Each end of a wire roasting rack needs one piece that is both its foot and its carrying grip, which makes 20,000 a year. It is fixed to the inner side of the rack's end, a V of 6.5 mm wire in an upright plane. Heights are from the standing surface: the centre lines of the V's arms would meet at 31.4 mm and rise at 26° to both sides. The rack also stands upside down on its rails, whose tops are at 102.5 mm, so the grip's top must be level with them. A gloved hand needs 100 mm of straight grip and 30 mm free between grip and V. Nothing may reach more than 50 mm outboard of the V's plane. The grip lifts 68.5 N. The surface may be a grate of parallel bars. Expect 200 °C, fat and dishwashers.

Foot and grip are the two ends of one closed loop of 6 mm 304 stainless wire, so there are no free ends. From the 130 mm foot bar rise two 82 mm legs, then 40 mm shoulders step outward, and 23 mm risers lead to the grip.

The loop is set leaning 10° outward. Its height is then 105 × cos 10° − 40 × sin 10° + 6 = 102.5 mm, level with the rails. The grip has 114 mm of straight length and stands 34 mm clear of the V.

Lifting puts 34.25 N × 47 mm = 1,610 N·mm on each leg where it meets the V, or 76 MPa in the wire. The legs are TIG welded there, filled to 6 mm across; a 4.5 mm resistance weld would see 180 MPa.

All eight bends are square, at 8 mm centre-line radius, for a CNC wire former. The butt-welded seam is in the foot bar, away from the grip. On a grate, the foot bar must lie across the bars.

CAD program (FreeCAD, mm):

```python
"""Handle. Foot bar, legs, shoulders, risers and grip, all bent square; the origin is the middle of the foot bar.

Drawn with the legs upright, before the loop is set leaning 10° outward; the origin is on the wire's centre line,
3 mm above the standing surface.
"""

import math

import FreeCAD as App
import Part
from FreeCAD import Vector

WIRE_D = 6
BEND_R = 8
HANDLE_WIDTH = 130
LEG = 82
SHOULDER = 40
RISER = 23
HANDLE_SIDE = [(0, 0), (0, LEG), (SHOULDER, LEG), (SHOULDER, LEG + RISER)]
HANDLE_PATH = [
    *[(x, HANDLE_WIDTH / 2, z) for x, z in HANDLE_SIDE],
    *[(x, -HANDLE_WIDTH / 2, z) for x, z in reversed(HANDLE_SIDE)],
]

# closed centre line: each straight is followed by the bend at its far end
corners = [Vector(*point) for point in HANDLE_PATH]
edges = []
for i, start in enumerate(corners):
    corner = corners[(i + 1) % len(corners)]
    end = corners[(i + 2) % len(corners)]
    along = (corner - start).normalize()
    onward = (end - corner).normalize()
    bend_start = corner - along * BEND_R
    bend_middle = corner + (onward - along) * (BEND_R * (1 - math.sqrt(0.5)))
    bend_end = corner + onward * BEND_R
    edges.append(Part.LineSegment(start + along * BEND_R, bend_start).toShape())
    edges.append(Part.Arc(bend_start, bend_middle, bend_end).toShape())
centre = Part.Wire(edges)

profile = Part.Wire(Part.makeCircle(WIRE_D / 2, Vector(0, HANDLE_WIDTH / 2, BEND_R)))
result = centre.makePipeShell([profile], True, False, 1)
Part.show(result)
```
